The outer shell of a toy robot's left upper arm closes the arm from shoulder to elbow.

- Datum: the shoulder axis, on the outer face of the flat plate that forms the arm's inner side.
- Plate pegs: 2.4 mm across and 3 high, one 9 above the axis, the other 9 below and 3.5 behind it.
- A band on the plate surrounds the shoulder: 14.8 inner radius, 4.2 high. It is open below, from 9.5 ahead of the axis to 10.3 behind.
- The elbow sends a spigot up to 13 below the axis. It spans 6.9 ahead to 7.7 behind, stands 9.1 off the plate, and its sides lean 3°. The elbow's body starts 22.1 below the axis.
- Room outward: 20 from the plate.
- Load: a 90 N pull on the arm.
- 100,000 a year, for indoor play.

Band and spigot settle the outline: a round shoulder of 14.7 radius inside the band, and a shank 18 wide that ends 22 below the axis, 0.1 short of the elbow. It is an ABS moulding with 1.6 walls, 10.8 high.

The room inside is open at the shank's end and takes the spigot with about 0.1 to spare on each side. Its walls lean 3° like the spigot's, because the mould halves shut on each other at that opening.

Two bosses with 2.5 holes drop over the plate's pegs and locate the shell while it is cemented. The rim gives about 140 mm² of cement, so a 90 N pull makes 0.6 MPa even if the spigot carries nothing.

Outside there is a stub 4.4 across in a shallow recess. It is cored from within, so that it doesn't sink.

The part in FreeCAD (millimetres):

```python
"""Left upper arm. The shoulder axis is the x axis, and the plate's outer face lies at x = 34.4; -y is ahead and z is up."""

import math
import FreeCAD as App
import Part
from FreeCAD import Vector

WALL = 1.6
DRAFT = 1.0
LEAST_DRAFT = 0.6  # ribs, pins and bores
SHUT_OFF = 3  # the lean of an opening's edge, where the halves of a mould shut on each other
PEG_HOLE_D = 2.5
ARM_SEAM = 34.4
ARM_OUT = 45.2
COVER_PEGS = [(0, 9), (3.5, -9)]
COVER_R = 14.7
SHANK = (-8.6, 9.4, -22)
STUB_D, STUB_Z, STUB_X = 4.4, -3, 47.8

# The arm is drawn lying on its seam: x is the arm's y, y is its z, and z is the height above the seam.
HIGH = ARM_OUT - ARM_SEAM


def lean(height, taper):
    """How far a drafted side moves in over the height."""
    return height * math.tan(math.radians(taper))


def wire(*parts):
    return Part.Wire([p.toShape() for p in parts])


def pin(at, d, height, way=1, edge=0, taper=LEAST_DRAFT):
    """A round boss, peg or core pin that stands at the point, up or (way -1) down."""
    solid = Part.makeCone(d / 2, d / 2 - lean(height, taper), height, Vector(*at), Vector(0, 0, way))
    if edge:
        tip = at[2] + way * height
        solid = solid.makeFillet(edge, [e for e in solid.Edges if abs(e.CenterOfMass.z - tip) < 0.01])
    return solid


def shoulder_outline(z, inset, low):
    """The round shoulder with its shank, with its sides moved in by inset."""
    y0, y1, _ = SHANK
    up = Vector(0, 0, z)

    def neck(y, way):
        """The hollow corner between shank and shoulder: its ends and its middle."""
        r = 2 + inset
        centre = Vector(y + 2 * way, -math.sqrt((COVER_R + 2) ** 2 - (y + 2 * way) ** 2), 0)
        on_shank = centre - Vector(way * r, 0, 0)
        on_round = centre * ((COVER_R - inset) / (COVER_R + 2))
        middle = centre + (Vector(-way, 0, 0) - centre * (1 / centre.Length)).normalize() * r
        return on_shank + up, middle + up, on_round + up

    left, left_middle, left_round = neck(y0, -1)
    right, right_middle, right_round = neck(y1, 1)
    low_left = Vector(y0 + inset, low, z)
    low_right = Vector(y1 - inset, low, z)
    return wire(
        Part.LineSegment(low_left, low_right),
        Part.LineSegment(low_right, right),
        Part.Arc(right, right_middle, right_round),
        Part.Arc(right_round, Vector(0, COVER_R - inset, z), left_round),
        Part.Arc(left_round, left_middle, left),
        Part.LineSegment(left, low_left),
    )


def shoulder(height, inset, low, taper):
    """The drafted shoulder and shank, from the seam up."""
    top = lean(height, taper)
    return Part.makeLoft([
        shoulder_outline(0, inset, low),
        shoulder_outline(height, inset + top, low + top),
    ], True, True)


def upper_arm_room(inset=WALL):
    """The room inside, which is open toward the elbow."""
    return shoulder(HIGH - inset, inset, SHANK[2] - inset, SHUT_OFF)


def recess_outline(z, inset):
    """The recess round the stub, with its two upper corners rounded."""
    r = 3.4 - inset
    u, v = 3.6 - 3.4, STUB_Z + 6.5 - 3.4  # the centre of a corner
    side, low = 3.6 - inset, STUB_Z - 3 + inset
    k = r * math.sqrt(0.5)
    a, b = Vector(-side, low, z), Vector(side, low, z)
    c, d = Vector(side, v, z), Vector(u, v + r, z)
    e, f = Vector(-u, v + r, z), Vector(-side, v, z)
    return wire(
        Part.LineSegment(a, b),
        Part.LineSegment(b, c),
        Part.Arc(c, Vector(u + k, v + k, z), d),
        Part.LineSegment(d, e),
        Part.Arc(e, Vector(-u - k, v + k, z), f),
        Part.LineSegment(f, a),
    )


def upper_arm():
    arm = shoulder(HIGH, 0, SHANK[2], DRAFT)
    arm = arm.makeFillet(1.6, [e for e in arm.Edges if e.CenterOfMass.z > HIGH - 0.01])
    arm = arm.cut(upper_arm_room())
    arm = arm.cut(Part.makeLoft([recess_outline(HIGH, 0), recess_outline(HIGH - 0.5, lean(0.5, 10))], True, True))
    arm = arm.fuse(pin((0, STUB_Z, HIGH - 0.5), STUB_D, STUB_X - ARM_OUT + 0.5, edge=0.6, taper=DRAFT))
    arm = arm.cut(pin((0, STUB_Z, HIGH - WALL), 1.8, 2.6))
    for y, z in COVER_PEGS:
        arm = arm.fuse(pin((y, z, HIGH - WALL), 4.8, HIGH - WALL, way=-1))
        arm = arm.cut(pin((y, z, 0), PEG_HOLE_D, HIGH - WALL))
    arm = arm.removeSplitter()
    # a third of a turn about the diagonal takes x to y, y to z and z to x
    arm.Placement = App.Placement(Vector(ARM_SEAM, 0, 0), App.Rotation(Vector(1, 1, 1), 120))
    return arm


result = upper_arm()
Part.show(result)
```
